Coolant must be kept out of the joint between a motor's connector box and the flat pad below it, while box and pad still touch metal on metal. The box's underside has a recess 1.55 mm deep that, from the centre of its four M3 screws, reaches from x = -36.4 to 23.9 and to y = ±21.7, with corners of 2.4 mm radius; the screws stand at ±17.45 both ways. The roof of the recess is only a ledge 2.6 mm wide along the box's walls, with bosses at the screws that reach in to y = ±13.6; the rest is open to the hollow of the box. Inside the joint, an earth lug 8 mm across sits at (-29, -9) and a grommet flange of 16 x 25 mm at (12.5, 0), and both must stay free. It has to stay in place while the box is lowered; 3,000 a year.

A flat seal with one window and four holes is cut from nitrile sheet on a steel-rule die, which costs little for 3,000 a year. The sheet is self-adhesive, so it stays in the recess when the box is turned over.

- At 2 mm thick in a recess of 1.55, it is squeezed by 22 % when the metal faces meet.
- The outline is 59.9 x 43, 0.2 inside the recess all round.
- The band is 3.1 wide along the sides and 2.4 at the ends, and the ledge presses the outer 2.4 of both. Beside the front screws the window draws in to y = ±12.85, which keeps 3 mm of rubber between each 3.2 hole and the inside, 2.2 of it under the boss. Beside the rear screws it draws in to ±14.1, which keeps 1.75, all under the boss. Toward the outside there are 2.45.
- The window runs from x = -33.8 to 21.3, 0.8 beyond lug and grommet. A band of 3.1 at the ends too would leave 0.1. That is too little, as the seal can sit 0.2 off in its recess and spreads when squeezed: the 2.4 under the ledge become 2.4 x 2 / 1.55 = 3.1, and half of the growth goes inward. With the play, that takes 0.55 of the 0.8.
- Beside the lug the window widens to y = ±14, from x = -33.8 to -24, which leaves 1 mm. At ±12.85 the rubber would lap 0.15 over the lug's rim at y = -13. The box presses the rubber there only beyond y = -19.1, 6 from the lug, so the wider window takes nothing from the seal. The lug needs it on one side only, but with both sides alike the seal fits whichever face is self-adhesive.
- Beside the grommet, y = ±12.85 would pass the flange by 0.35; ±14.1 passes it by 1.6. Each rear boss squeezes some 65 mm2 of rubber by 0.45, which drives out 29 mm3. About 7 of them find room round the seal and the screw. The other 22 leave over 13 mm of edge, 1.55 high, and move it in by about 1.1; with the play that is 1.3.

The part in CadQuery (millimetres):

```python
"""Box gasket. Self-adhesive: it is stuck into the box's recess before the box goes on."""

from math import hypot

import cadquery as cq

BOX_FRONT, BOX_REAR, BOX_W, BOX_R = -37.5, 25, 45.6, 3.5  # from the centre of the four screws
BOX_RIM = 1.1
BOX_GASKET_T = 2
BOX_GASKET_HOLE = 3.2
POWER = dict(holes=34.9)


def box_gasket_window():
    """Clears the earth lug and the grommet; keeps 3 mm of rubber between each front screw hole and the inside, and 1.75 at the rear ones."""
    half, neck = BOX_W / 2 - 4.4, POWER["holes"] / 2 - 4.6
    beside_lug, beside_grommet = 14, POWER["holes"] / 2 - 3.35  # the rubber under the rear bosses spreads toward the grommet
    front, rear = BOX_FRONT + 3.7, BOX_REAR - 3.7  # as far out as the box's ledge presses
    side = [(front, beside_lug, 2), (-24, beside_lug, 2), (beside_lug - 24 - neck, neck), (-neck, neck), (3 - neck, half, 2), (neck - 3, half, 2),
            (neck, beside_grommet), (rear, beside_grommet, 2)]
    points = side[::-1] + [(x, -y, *r) for x, y, *r in side]
    rounded = [p for p in points if len(p) == 3]
    return (
        cq.Workplane("XY")
        .polyline([p[:2] for p in points])
        .close()
        .extrude(BOX_GASKET_T)
        .edges("|Z")
        .filter(lambda e: any(hypot(e.Center().x - x, e.Center().y - y) < 0.01 for x, y, _ in rounded))
        .fillet(2)
    )


inset = BOX_RIM + 0.2
front, rear = BOX_FRONT + inset, BOX_REAR - inset

result = (
    cq.Workplane("XY")
    .moveTo((front + rear) / 2, 0)
    .rect(rear - front, BOX_W - 2 * inset)
    .extrude(BOX_GASKET_T)
    .edges("|Z")
    .fillet(max(BOX_R - inset, 2.2))
    .faces(">Z")
    .workplane(origin=(0, 0, 0))
    .rarray(POWER["holes"], POWER["holes"], 2, 2)
    .hole(BOX_GASKET_HOLE)
    .cut(box_gasket_window())
)
```
